Across a drone's 3 mm plywood floor lies a member that joins the left and right landing legs. Distances are from the centre line. Each leg lies under the floor, 34 mm wide, and is held by two M6 bolts from below at 76 and 116 mm; once the body is closed nobody can hold a nut above them. The wheels stand 318 mm out, and a leg yields at about 505 N of upward load, which this member must outlast. Two upright plywood webs at 95 to 98 mm carry the body's weight and can be notched for it. A battery tray will rest on it, with room overhead for a member up to 25 mm high; its length may be up to 300 mm. Forty a year.

The worst case is a leg at its yield load: 505 N x 221 mm gives 112 N m at the webs, and the member carries it across the middle alone. A flat 6061-T6 bar 38 mm wide would have to be 8 mm thick, about 305 mm² of metal. A 38.1 x 22.2 x 2 mm channel in the same alloy does it with 157 mm², and it only has to be sawn to 270 mm and drilled.

It lies with its open side up. The flat web spreads the load on the floor over the full width of the leg, and the flanges give the depth. At the inner bolt holes the flange tips reach about 238 MPa, under the alloy's 276 MPa, so the leg gives way first. The four holes are 8.7 mm, for M6 clinch nuts pressed into the web, so the bolts go in from below with one tool. The ends reach 19 mm past the outer bolts, to bear against the leg's upward push.

The part in build123d (millimetres):

```python
"""Gear channel."""

from build123d import *

SIDES = (-1, 1)
LEG_BOLT_Y = (76, 116)  # two M6, 40 apart
CHANNEL_W, CHANNEL_H, CHANNEL_WALL, CHANNEL_LENGTH = 38.1, 22.2, 2, 270
CLINCH_HOLE = 8.7

with BuildPart() as channel:
    with BuildSketch(Plane.XZ):
        Rectangle(CHANNEL_W, CHANNEL_H, align=(Align.CENTER, Align.MIN))
        with Locations((0, CHANNEL_WALL)):
            Rectangle(CHANNEL_W - 2 * CHANNEL_WALL, CHANNEL_H, align=(Align.CENTER, Align.MIN), mode=Mode.SUBTRACT)
    extrude(amount=CHANNEL_LENGTH / 2, both=True)
    with Locations([(0, side * y, 0) for y in LEG_BOLT_Y for side in SIDES]):
        Cylinder(CLINCH_HOLE / 2, 6, mode=Mode.SUBTRACT)

result = channel.part
```
